This sliding block lets a magnetic chuck hold a warped steel ring without bending it. It rides a 45° steel slope that falls outward; the ring rests on its level top.

Datum: the centre of a brass guide key on the slope's surface. At mid-stroke the ring's underside is 36.1 mm above it, and the block must travel 3.5 mm up and down from there. The key is 17.8 mm long, with its corners rounded to 3.5 mm; its neck is 11.8 mm wide, and its head is 17 mm wide and lies 4.2 to 7.2 mm off the slope. A 6 mm spring pushes from the key's upper end, its axis 4.4 mm off the slope, and is 29 mm long at mid-stroke. A sheet stop on the block's lower end, held by one M3 screw, meets the key at the top of the travel.

The ring needs 25 cm² of contact, with flux passing through. Once magnetised, friction must hold the block under 500 N from above. Coolant, swarf. 600 a year.

Both working faces carry flux and lock by friction, so they are ground S235, blackened and without any slippery coat. The top is 50 × 50 mm, the 25 cm² asked for.

Under it the 45° face runs about 61 mm up the slope. The lower end is cut square to the slope, which gives the stop plate a flat seat and an M3 thread 8 mm deep. The upper end is cut square too, so there is no knife edge.

The key's slot is milled in from the lower end: a 12 mm throat through a 4 mm lip, then 18 × 3.5 mm for the head. The throat ends blind 27.9 mm up. That is the key plus 5 mm of slide each way, so the blind end is the lower stop. The round end of the cut for the head runs 5 mm further up, clear of the key.

The spring lies in a 6.5 mm hole drilled from the same end, 52 mm deep, and is shut in between the hole's bottom and the key.

CAD program (OpenSCAD, mm):

```openscad
// Wedge. The origin is the heel, where the sliding face meets the end face.

$fn = 96;
eps = 0.01;

EXT_H = 54;
EXT_END_W = 50;
PAD_L = 50;
SLOPE = 45;
// the wedge's lower corner, and its ends cut square to the slope
HEEL_H = 8;
HEEL_CUT = 10;
WEDGE_NOSE = 3;
WEDGE_H = EXT_H - HEEL_H;
WEDGE_PROFILE = [
    [0, 0],
    [HEEL_CUT, HEEL_CUT],
    [HEEL_CUT, WEDGE_H],
    [HEEL_CUT - PAD_L, WEDGE_H],
    [HEEL_CUT - PAD_L - WEDGE_NOSE, WEDGE_H - WEDGE_NOSE]
];
// 7 mm stroke, up and down from mid-stroke
RISE = 3.5;
SINK = 3.5;
UP = RISE / sin(SLOPE);
DOWN = SINK / sin(SLOPE);
KEY_L = 18;
KEY_NECK = 12;
// the wedge's slot for the key
GUIDE_LIP = 4;
GUIDE_HEAD_W = 18;
GUIDE_HEAD_H = 3.5;
GUIDE_CORNER = 3.2;
GUIDE_RUNOUT = 4;
GUIDE_L = UP + KEY_L + DOWN;
SPRING_Z = 4.4;
SPRING_HOLE = 6.5;
SPRING_SEAT = 52;
PLATE_SCREW_D = 3;
PLATE_SCREW_Z = 11;
PLATE_THREAD = 8;

// x runs down the slope, z stands square on it
module on_slope() {
    rotate([0, SLOPE, 0]) children();
}

module key_slot() {
    translate([0, 0, -eps])
        linear_extrude(GUIDE_LIP + 2 * eps)
            offset(r = GUIDE_CORNER)
                square([2 * (GUIDE_L - GUIDE_CORNER), KEY_NECK - 2 * GUIDE_CORNER], center = true);
    translate([0, 0, GUIDE_LIP])
        linear_extrude(GUIDE_HEAD_H)
            hull()
                for (x = [GUIDE_RUNOUT - GUIDE_L, GUIDE_HEAD_W / 2])
                    translate([x, 0]) circle(d = GUIDE_HEAD_W);
}

// blind hole up the slope from the end face
module end_hole(z, d, depth) {
    translate([eps, 0, z])
        rotate([0, -90, 0])
            cylinder(d = d, h = depth + eps);
}

module wedge() {
    difference() {
        rotate([90, 0, 0])
            linear_extrude(EXT_END_W, center = true)
                polygon(WEDGE_PROFILE);
        on_slope() {
            key_slot();
            end_hole(SPRING_Z, SPRING_HOLE, SPRING_SEAT);
            end_hole(PLATE_SCREW_Z, PLATE_SCREW_D, PLATE_THREAD);
        }
    }
}

wedge();
```
